A light aircraft wing is built in straight sections. On each, a nose skin and a top skin of 1.5 mm foam meet edge to edge, and something must back that seam from inside.

- Both skins run 4,009 mm along the section; the section itself is 4,020 mm long, measured on its underside. Back the whole seam.
- The wing bends upward about the underside at each joint: by 1.25°, and by 1.95° at the outer ends of the two outermost of these sections. The joint's plane halves the angle, so it leans in over the section's end. The seam lies 179 mm above the underside, and the next section has a strip of the same kind.
- Measured from the section's middle, ribs 4 mm thick stand at 0, ±1,005 and ±1,940 mm. In some sections one rib stands at 1,170 instead of 1,005 mm. The ribs can be notched.
- At the seam the ribs' outline has a flat 8 mm wide, with gentle curves of 250 and 750 mm radius on either side.
- The curved skins carry the air load to the ribs. This part keeps their edges level and joined.
- Air from -60 to +50 °C.
- 22 a year. Every gram counts.

The skins need a continuous landing for glue, since between ribs their edges would otherwise hang free for up to 1,170 mm. A flat strip does this, 10 mm wide, so each skin gets about 5 mm of glue along its whole edge. It barely overhangs the ribs' 8 mm flat, and over 1 mm the neighbouring curves fall away by only a few microns.

It is 2.5 mm thick, which keeps the notches in the ribs shallow. Spruce is light, glues well and comes in long straight lengths: 10 x 2.5 x 4,009 mm at 0.45 g/cm³ weighs about 45 g. The strip is planed to section and sawn to length, with no holes or shaping. Its 4,009 mm end flush with the skins, which backs the whole seam. A strip of 4,014 mm would stay 3 mm inside the section's length on the underside, but at the seam that is too long: the joint's plane leans in by 2 mm there, and by 3.1 mm at the 1.95° kink, where such a strip would cross it by 0.1 mm and meet the next strip. Flush with the skins, the strip leaves 2.4 mm to the plane at the sharpest kink. One length suits every rib spacing, because the notches are in the ribs.

The part in CadQuery (millimetres):

```python
"""Batten."""

import cadquery as cq

BAY = 1005                                      # one solar panel, one rib
STATIONS = (2, 6, 10, 14, 18, 22, 27, 32, 37)   # section joints, in bays from the centre
SKIN_INSET = 5.5
BATTEN = (10, 2.5)


def strip(width, thickness, length):
    """Along z, about its middle."""
    return cq.Workplane("XY", origin=(0, -thickness / 2, 0)).box(width, thickness, length)


def batten_length():
    """Flush with the skins, which keeps it clear of the joint's plane where that leans in over the section's end."""
    return 2 * (STATIONS[0] * BAY - SKIN_INSET)


result = strip(*BATTEN, batten_length())
```
